Inside a cable plug, an installer clamps three wires to a small circuit board with a screwdriver. This is the fixed half of that clamp.

The board is 1.6 mm thick and has a plated 4 mm hole for each terminal. Above the board it is 3.3 mm from the hole's centre to the nearest plastic wall. From above comes an M2.5 screw with a captive 5 mm square washer; its thread reaches 5.5 mm below the washer's face. Below the board there is more than 10 mm of free depth.

Wires are 0.5 to 1.5 mm² and carry up to 1.4 A at 24 V. The joint to the board has to conduct and also take the screw's tightening torque. We use 120,000 a year.

This is a catalogue item, so I buy it: a tinned brass solder-in terminal for 0.5 to 1.5 mm², rated 10 A against our 1.4.

The type I pick has a 5 mm square anvil, 0.5 mm thick, which matches the screw's washer, so the wire is clamped over the whole washer. The anvil reaches 2.5 mm from the centre and clears the wall by 0.8.

A round 3.8 mm shank drops into the 4 mm plated hole with 0.1 mm all round for solder. It is 3.5 mm long, so 1.9 mm stands out below the board for a solder fillet. The M2.5 thread runs through anvil and shank, 4 mm in all, or nearly nine turns. A thread in the thin anvil alone would have about one.

The part in CadQuery (millimetres):

```python
"""Terminal. A square anvil on the board; its tapped shank is soldered into a plated hole."""

import cadquery as cq

TERMINAL_W = 5
TERMINAL_T = 0.5
TERMINAL_D = 3.8
TERMINAL_L = 3.5
CLAMP_D = 2.5

terminal = (
    cq.Workplane("XY")
    .rect(TERMINAL_W, TERMINAL_W)
    .extrude(TERMINAL_T)
    .edges("|Z")
    .fillet(1)
    .faces("<Z")
    .workplane(origin=(0, 0, 0))
    .circle(TERMINAL_D / 2)
    .extrude(TERMINAL_L)
    .faces(">Z")
    .workplane(origin=(0, 0, 0))
    .hole(CLAMP_D)
)

result = terminal
```
